- Closes the right side of a small indoor robot's box. One a year.
- Datum: y rearward from the box's middle, z up from the ground.
- Fits against a steel frame, between front and rear walls 497 mm apart, from the floor's underside at z 25 to the lid's underside at z 623.
- The floor has two tabs, 30 wide and 3 high, at y ±150.
- A 6 mm steel plate behind it takes all drive and wheel loads. It is placed by 4 mm pins at (176, 165) and (−140, 195).
- M8 fixings pass through to that plate: wheel axle at y 150 and 202, z 85 and 165; drive at (−206, 300), (−206, 125) and (−170, 205).
- An M20 panel socket for the motor lead sits at (−70, 72).

The plate behind carries the loads, so this wall only has to close the box and be clamped flat under the fixings. 1.5 mm S235 does that at about 3.5 kg. Every 1.5 mm more would add another 3.5 kg.

It is a flat laser-cut blank, 497 × 598 mm, with no folds. The frame and the welds along its edges hold it straight. Two notches 30.2 mm wide and 3 mm deep drop over the floor's tabs with 0.2 mm of play, so the wall finds its own place before welding.

The seven M8 fixings get 9 mm holes. The pins get 4.1 mm holes, the close ones, because they set the plate's position against the other holes. The socket gets 20.2 mm. All are cut in the same run as the outline, which keeps their pattern true without marking out. The wall is painted after the box is welded.

CAD program (CadQuery, mm):

```python
"""Right wall."""

import cadquery as cq

CLEARANCE = {3: 3.4, 4: 4.5, 5: 5.5, 6: 6.6, 8: 9, 12: 13.5}  # ISO 273, medium


def grid(xs, ys):
    return [(x, y) for x in xs for y in ys]


def both(size):
    return -size / 2, size / 2


BOX, BOX_H, GROUND = 500, 600, 25
WALL_T, FLOOR_T, LID_T = 1.5, 3, 2
HALF = BOX / 2
INSIDE = HALF - WALL_T
TOP = GROUND + BOX_H
RIM = TOP - LID_T
FLOOR_TABS, FLOOR_TAB_W, NOTCH_PLAY = both(300), 30, 0.2  # each wall sits on two, which are welded over
LOCATOR_HOLE = 4.1
BACKING_PINS = [(176, 165), (-140, 195)]
MOTOR_SOCKET, MOTOR_SOCKET_D = (-70, 72), 20  # M20 x 1
SOCKET_PLAY = 0.2
WHEEL_D = 250
AXLE = (230, WHEEL_D / 2)  # y, z
AXLE_SCREWS = grid((150, 202), [AXLE[1] + z for z in both(80)])
STANDOFFS = [(-206, 300), (-206, 125), (-170, 205)]


def wall(width, holes):
    """A wall in its own height above the ground; holes: (points, diameter)."""
    plate = (
        cq.Workplane("XY")
        .moveTo(0, (GROUND + RIM) / 2)
        .rect(width, RIM - GROUND)
        .extrude(WALL_T)
        .pushPoints([(x, GROUND) for x in FLOOR_TABS])
        .rect(FLOOR_TAB_W + NOTCH_PLAY, 2 * FLOOR_T)
        .cutBlind(WALL_T)
    )
    for points, d in holes:
        plate = plate.pushPoints(points).circle(d / 2).cutBlind(WALL_T)
    return plate


result = wall(
    2 * INSIDE,
    [
        ([MOTOR_SOCKET], MOTOR_SOCKET_D + SOCKET_PLAY),
        (BACKING_PINS, LOCATOR_HOLE),
        (STANDOFFS + AXLE_SCREWS, CLEARANCE[8]),
    ],
)
```
